On a nail drill's spindle sits a clamp spring, and behind it we need the piece that takes its thrust. Through a cross pin it pulls the collet shut. To open the chuck, a ring that does not spin pushes the same piece forward, at standstill only.

Datum: the rear end of the spring, which is 9 mm outside with a 6.2 mm bore and pushes with 77 to 94 N.
- Spindle stem: 5.95 mm. Your part slides on it by about 1.5 mm and spins with it at 30,000 rpm, so balance counts.
- Cross pin: slotted spring pin, 1.5 mm across and 8 mm long, its axis 2.5 mm behind the datum. It must sit centrally and not stick out.
- Release ring: flat front face with a 7.8 mm bore, 6.1 mm behind the datum when a bit is held.
- A still spring with a 10.5 mm bore surrounds your part.

Yearly need: 20,000.

Both end faces work, so the part is a plain sleeve, 9 mm outside and 5 mm long, with a 6 mm bore that slides on the stem. The front face matches the spring's outside. The rear face leaves about 1.1 mm to the release ring, and overlaps its 7.8 mm bore by 0.6 mm all round when they meet. The surrounding spring stays 0.75 mm away.

Between two 1 mm rims the middle is turned down to 8 mm, the length of the pin. Driven flush with this waist, the pin is centred by eye and feel, which helps balance. The rims stand 0.5 mm higher than its ends.

Pressure at the release ring is about 6 MPa and only at standstill, so 42CrMo4 is enough without hardening. It is turned, cross-drilled through the middle, reamed for the pressed pin, tumbled and blackened.

The model, in FreeCAD:

```python
"""Stopper."""

import FreeCAD as App
import Part
from FreeCAD import Vector

PIN_D = 1.5
PIN_L = 8
SEAT_D = 9
STOPPER_L = 5
STOPPER_BORE = 6
STOPPER_RIM = 1

groove_l = STOPPER_L - 2 * STOPPER_RIM
groove_base = Vector(0, 0, STOPPER_RIM - STOPPER_L)
groove = Part.makeCylinder(SEAT_D / 2 + 1, groove_l, groove_base).cut(
    # the cross pin is centred when flush with this waist
    Part.makeCylinder(PIN_L / 2, groove_l, groove_base)
)

cross_hole = Part.makeCylinder(
    PIN_D / 2, 2 * SEAT_D, Vector(-SEAT_D, 0, -STOPPER_L / 2), Vector(1, 0, 0)
)

base = Vector(0, 0, -STOPPER_L)
stopper = Part.makeCylinder(SEAT_D / 2, STOPPER_L, base)
stopper = stopper.cut(Part.makeCylinder(STOPPER_BORE / 2, STOPPER_L, base))
stopper = stopper.cut(groove)
stopper = stopper.cut(cross_hole)

result = stopper
Part.show(result)
```
